Please design the piece that joins a pipe crawler's pneumatic wheel to its axle. Measure from the axle's shoulder, which is 16.6 mm across.

- Axle: 14.98 mm seat, 37.4 mm long, with an M8 thread in its end. A 5 x 5 x 14 round-ended key stands 2 mm proud, centred at 8.5 mm.
- Wheel: two steel rim halves, each 1.5 mm thick, start at 34.5 mm. They have a 22 mm bore and four 4.5 mm holes on a 31 mm circle. A 3 mm cap with the same holes lies outside and is pulled in by the axle's screw.
- Rim bolt heads inside the wheel leave 55 mm free across.
- A 28 mm shaft seal sits in a 38 mm boss that ends 0.5 mm inboard of the shoulder. Shield it from grit.

Worst loads are 15 N m and 220 N radially at the rim. It works in sewage. The wheel must come off by the axle's screw alone. We need 400 a year.

Sewage and 400 pieces a year point to 303 stainless, turned from bar, with the keyway broached right through.

The key passes 15 N m / 7.5 mm = 2,000 N. Its 9 mm straight part bears on 2 mm of height, which gives 111 N/mm², acceptable in 303.

The inboard end is 34 mm across and faces the boss over a 0.5 mm gap. Filled with grease, that gap shields the 28 mm seal. From 12 mm on, a cone widens to a 52 mm flange, 6 mm thick, which backs the rim and stays clear of the bolt heads.

A 21.9 mm spigot centres both rim halves. It is 2.8 mm long against their 3 mm, so the cap clamps the rim and not the spigot. Four M4 threads, 7.5 mm deep, take the cap's screws, each of which sees at most 15 / 0.0155 / 4 = 242 N of shear. They hold wheel and hub together when the M8 screw is out.

The model, in CadQuery:

```python
"""Wheel hub."""

from math import radians, tan
import cadquery as cq

PITCH = {1.6: 0.35, 2: 0.4, 2.5: 0.45, 3: 0.5, 4: 0.7, 5: 0.8, 6: 1, 8: 1.25, 12: 1.5}
CORE = {1.6: 1.25, 2: 1.6, 2.5: 2.05, 3: 2.5, 4: 3.3, 5: 4.2, 6: 5, 8: 6.8, 12: 10.5}
WHEEL_KEY = (5, 14, 3, 2.3)
WHEEL_X = 97
RIM_T = 1.5
RIM_BORE = 22
HUB_X = 61
HUB_D = 34
HUB_FLANGE_D = 52
HUB_PCD = 31
WHEEL_SEAT_D = 15


def revolved(profile):
    """Turns a profile of (diameter, z) points about Z."""
    points = [(d / 2, z) for d, z in profile]
    return cq.Workplane("XZ").polyline(points).close().revolve(360, (0, 0), (0, 1))


def drill_point(d):
    return d / 2 / tan(radians(59))


def tapped(m, depth):
    """A blind thread, drilled two pitches deeper."""
    floor = depth + 2 * PITCH[m]
    return revolved([(0, 0), (m, 0), (m, -depth), (CORE[m], -depth), (CORE[m], -floor),
                     (0, -floor - drill_point(CORE[m]))])


def keyway(bore, length, key):
    return cq.Workplane("XY").box(bore / 2 + key[3], key[0], length, centered=(False, True, False))


face, spigot = WHEEL_X - RIM_T - HUB_X, RIM_BORE - 0.1
end = face + 2 * RIM_T - 0.2

hub = revolved([(WHEEL_SEAT_D + 0.6, 0), (HUB_D - 1, 0), (HUB_D, 0.5), (HUB_D, 12), (HUB_FLANGE_D, face - 6), (HUB_FLANGE_D, face - 0.5), (HUB_FLANGE_D - 1, face), (spigot, face),
                (spigot, end - 0.3), (spigot - 0.6, end), (WHEEL_SEAT_D, end), (WHEEL_SEAT_D, 0.3)])
hub = hub.cut(keyway(WHEEL_SEAT_D, end, WHEEL_KEY))

screw_hole = tapped(4, 7.5).val()
hub_screws = (
    cq.Workplane("XY", origin=(0, 0, face))
    .polarArray(HUB_PCD / 2, 45, 360, 4)
    .eachpoint(lambda loc: screw_hole.moved(loc))
)

result = hub.cut(hub_screws)
```
